Design the piece that holds a slim press pin at the nose of a 30 kN press ram. Stations count forward from the adapter's front face, on which it sits.

- Adapter: 54 mm across, four M6 threads, 14 deep, on a 40 mm circle at 45°.
- A hardened plug, 20 mm in diameter, stands 18 mm out of the adapter on the axis, and centres this piece.
- Pin: shank 8 mm in diameter from station 18 to 48, with a flat 3.5 from the axis, centred at station 40, for an M4 set screw.
- The 30 kN must pass from pin to plug, not through this piece.
- The pin is changed by the user, with the holder left in place.
- Yearly need: 300.

No thrust may come through here, so the two bores are made to meet. The pin's bore is 8 mm and 30 deep from the nose. The plug's is 20 mm and 18.2 deep, 0.2 more than the plug fills. Pin and plug therefore touch each other, and the plug never reaches the shoulder.

The flange is 54 mm across and 32 thick. It covers the plug and the first 14 mm of the shank; a 24 mm boss holds the other 16. The boss has 8 mm of wall for the set screw's thread, and leaves room for washers round the screws on the 40 mm circle.

It is turned from 42CrMo4 bar, bought tempered to 30 HRC, which gives the M4 thread strength for repeated pin changes without a later heat treatment. The boss's face also has a small blind hole, 1.5 across and 3 deep.

The model, in CadQuery:

```python
"""Tool holder."""

import cadquery as cq

EDGE = 0.5
LEAD_IN = 1
END_FLOAT = 0.2
CLEAR = {2: 2.4, 2.5: 2.9, 3: 3.4, 4: 4.5, 5: 5.5, 6: 6.6, 8: 9}
TOOL_BORE = 20
TOOL_D = 54
TOOL_HOLDER_L = 32
TOOL_CIRCLE = 40
BOSS_D, BOSS_L, BOSS_HOLE_AT, BOSS_HOLE = 24, 16, (-8.5, -2), (1.5, 3)
PIN_SHANK_D = 8
PIN_SHANK_L = 30
BACKING_SUNK = TOOL_HOLDER_L + BOSS_L - PIN_SHANK_L  # how far the backing plug reaches into the holder


def drill(d, depth):
    """A blind hole that ends in the drill's point, with its mouth at the origin."""
    return (
        cq.Workplane("XZ")
        .polyline([(0, 0), (d / 2, 0), (d / 2, -depth), (0, -depth - 0.3 * d)])
        .close()
        .revolve(360, (0, 0), (0, 1))
    )


nose = TOOL_HOLDER_L + BOSS_L
inner_edge = cq.selectors.RadiusNthSelector(0)

boss = (
    cq.Workplane("XY", origin=(0, 0, TOOL_HOLDER_L))
    .circle(BOSS_D / 2)
    .extrude(BOSS_L)
    .faces(">Z")
    .edges()
    .chamfer(LEAD_IN)
)
holder = (
    cq.Workplane("XY")
    .circle(TOOL_D / 2)
    .extrude(TOOL_HOLDER_L)
    .edges("%CIRCLE")
    .chamfer(EDGE)
    .union(boss)
)
holder = (
    holder.faces("<Z")
    .workplane(origin=(0, 0, 0))
    .hole(TOOL_BORE, BACKING_SUNK + END_FLOAT)
    .faces("<Z")
    .edges(inner_edge)
    .chamfer(EDGE)
)
holder = (
    holder.faces(">Z")
    .workplane(origin=(0, 0, 0))
    .hole(PIN_SHANK_D, PIN_SHANK_L)
    .faces(">Z")
    .edges(inner_edge)
    .chamfer(EDGE)
)

tool_screws = (
    cq.Workplane("XY")
    .polarArray(TOOL_CIRCLE / 2, 45, 360, 4)
    .circle(CLEAR[6] / 2)
    .extrude(TOOL_HOLDER_L)
)
set_screw = cq.Workplane("XZ", origin=(0, 0, nose - BOSS_L / 2)).circle(4 / 2).extrude(BOSS_D / 2)

result = (
    holder.cut(tool_screws)
    .cut(drill(*BOSS_HOLE).translate((*BOSS_HOLE_AT, nose)))
    .cut(set_screw)
)
```
